A pipe robot carries its detector on a tube that sticks out in front. This part joins the tube's rear end to two upright cheeks, at either of two heights. Three a year.

Heights are from the cheeks' lower stop; sideways from the middle.
- Cheeks: 12 mm thick, centred at ±69, front faces level. The upper stop is 310 mm up, and the part travels 158 mm between the stops.
- M6 bolts into the cheeks: ±69, at 14 and 136.
- Tube: 76 mm across, axis at 139.9, rear end level with the cheek faces. A 6 mm dowel below, 10 mm from that end, sets its depth and roll.
- A clamp cap closes over the tube with M6 screws at ±50.
- Two webs in front, 10 mm thick at ±53, take M5 screws at 36 and 112.
- Side guides: M4 screws at 52 and 100.

The load is 310 N, 280 mm ahead of the cheeks. The tube is lowered in from above.

The load makes 310 x 0.28 = 87 N m at the cheeks. Over the 136 mm from the lower edge to the upper bolts, that is about 320 N a bolt, so stiffness and true faces matter more than strength. I mill the part from 6061 plate, 20 mm thick plus a 4 mm tongue, and anodise it.

Its height follows from the stops: 310 - 158 = 152 mm. It then touches one stop at each setting, and the bolt holes line up.

A tongue 125.6 mm wide stands 4 mm back between the cheeks, with 0.2 mm of play a side, and steers the plate as it slides.

The top is cut down to 0.5 mm below the tube's axis, leaving an open half-round seat. Ears at both sides stay at full height to surround the upper bolts. A blind 5.97 mm hole in the seat grips the dowel. The web screws are countersunk into the tongue.

CAD program (FreeCAD, mm):

```python
"""Mount plate. z = 0 lies on the cheeks, and the tongue runs between them.
Heights run along y, and the cheeks' lower stop is at y = 204."""

import math
import FreeCAD as App
import Part
from FreeCAD import Vector

PITCH = {3: 0.5, 4: 0.7, 5: 0.8, 6: 1, 8: 1.25, 10: 1.5}
CLEAR = {3: 3.4, 4: 4.5, 5: 5.5, 6: 6.6, 8: 9, 10: 11}
SINK = 2.24  # ISO 10642 head, in thread diameters
CORNER_R = 3.5
DOWEL_PRESS = 0.03


def mirrored(*points):
    """The points and their images across x = 0."""
    return [(side * x, y) for x, y in points for side in (-1, 1)]


BELT_W = 60
PIPE_D = 762
TILT = 30
TREAD_REACH = math.sqrt((PIPE_D / 2) ** 2 - (BELT_W / 2) ** 2)
AXIS_Z = TREAD_REACH * math.cos(math.radians(TILT)) + BELT_W / 2 * math.sin(math.radians(TILT))
PLATE_T = 12
CHEEK_X = 69
MOUNT_T = 20
MOUNT_HALF_W = 75.1
MOUNT_BOTTOM = 204
MOUNT_TOP = 356
TONGUE_T, TONGUE_PLAY = 4, 0.2
GIB_SCREW_Z = (256, 304)
MOUNT_BOLTS = mirrored((CHEEK_X, 218), (CHEEK_X, 340))
WEB_X = 53
WEB_SCREW_Z = (240, 316)
CAP_SCREW_X = 50
CLAMP_GAP = 1
WEB_SCREWS = mirrored(*((WEB_X, z) for z in WEB_SCREW_Z))
TUBE_D = 76
LOCATOR_D = 6
TUBE_DOWEL_L, TUBE_DOWEL_OUT = 16, 4.5  # stands in the mount plate's seat, and sets the tube's depth and roll


def aim(point, way):
    return App.Placement(Vector(*point), App.Rotation(Vector(0, 0, 1), Vector(*way)))


def over(points, z=0):
    return [App.Placement(Vector(x, y, z), App.Rotation()) for x, y in points]


def cut_at(part, places, tool):
    for place in places:
        part = part.cut(tool.transformed(place.toMatrix()))
    return part


def bored(part, places, d, depth):
    return cut_at(part, places, Part.makeCylinder(d / 2, depth, Vector(0, 0, -depth)))


def drilled(part, places, d, depth):
    """A blind hole that ends in the drill's point."""
    point = d / 2 / math.tan(math.radians(59))
    profile = Part.makePolygon([
        Vector(0, 0, 0),
        Vector(d / 2, 0, 0),
        Vector(d / 2, 0, -depth),
        Vector(0, 0, -depth - point),
        Vector(0, 0, 0),
    ])
    return cut_at(part, places, Part.Face(profile).revolve(Vector(0, 0, 0), Vector(0, 0, 1), 360))


def tapped(part, places, size, depth):
    """A blind thread, drilled three pitches deeper."""
    part = drilled(part, places, round(size - PITCH[size], 1), depth + 3 * PITCH[size])
    return bored(part, places, size, depth)


def led_in(part, places, d, by):
    return cut_at(part, places, Part.makeCone(d / 2 - 1, d / 2 + by, by + 1, Vector(0, 0, -by - 1)))


def countersunk(part, places, size, depth):
    part = bored(part, places, CLEAR[size], depth)
    return led_in(part, places, CLEAR[size], (SINK * size - CLEAR[size]) / 2)


def reamed(part, places, d, depth):
    """A blind dowel hole, drilled a little deeper."""
    part = drilled(part, places, round(d - 0.2, 1), depth + 0.6)
    part = bored(part, places, d, depth)
    return led_in(part, places, d, 0.3)


def gib_screws(x):
    return [aim((side * x, z, -MOUNT_T / 2), (side, 0, 0)) for side in (-1, 1) for z in GIB_SCREW_Z]


SPLIT_Z = AXIS_Z - CLAMP_GAP / 2


def cap_screws(y, z):
    return [aim((x, y, z), (0, 1, 0)) for x in (-CAP_SCREW_X, CAP_SCREW_X)]


TUBE_DOWEL = aim((0, AXIS_Z - TUBE_D / 2, -MOUNT_T / 2), (0, 1, 0))

tongue = CHEEK_X - PLATE_T / 2 - TONGUE_PLAY
plate = Part.makeBox(2 * MOUNT_HALF_W, MOUNT_TOP - MOUNT_BOTTOM, MOUNT_T, Vector(-MOUNT_HALF_W, MOUNT_BOTTOM, -MOUNT_T))
plate = plate.cut(Part.makeBox(2 * tongue, MOUNT_TOP - SPLIT_Z, MOUNT_T, Vector(-tongue, SPLIT_Z, -MOUNT_T)))
corners = [
    e for e in plate.Edges
    if abs(e.CenterOfMass.y - SPLIT_Z) < 0.01 and abs(abs(e.CenterOfMass.x) - tongue) < 0.01
]
plate = plate.makeFillet(CORNER_R, corners)
plate = plate.fuse(Part.makeBox(2 * tongue, SPLIT_Z - MOUNT_BOTTOM, TONGUE_T, Vector(-tongue, MOUNT_BOTTOM, 0))).removeSplitter()
plate = bored(plate, over([(0, AXIS_Z)], TONGUE_T), TUBE_D, MOUNT_T + TONGUE_T)
plate = reamed(plate, [TUBE_DOWEL * App.Placement(Vector(0, 0, 0.15), App.Rotation())], LOCATOR_D - DOWEL_PRESS, TUBE_DOWEL_L - TUBE_DOWEL_OUT + 0.15)
plate = bored(plate, over(MOUNT_BOLTS), CLEAR[6], MOUNT_T)
plate = countersunk(plate, over(WEB_SCREWS, TONGUE_T), 5, MOUNT_T + TONGUE_T)
plate = tapped(plate, cap_screws(SPLIT_Z, -MOUNT_T / 2), 6, 16)
plate = tapped(plate, gib_screws(MOUNT_HALF_W), 4, 10)

result = plate
Part.show(result)
```
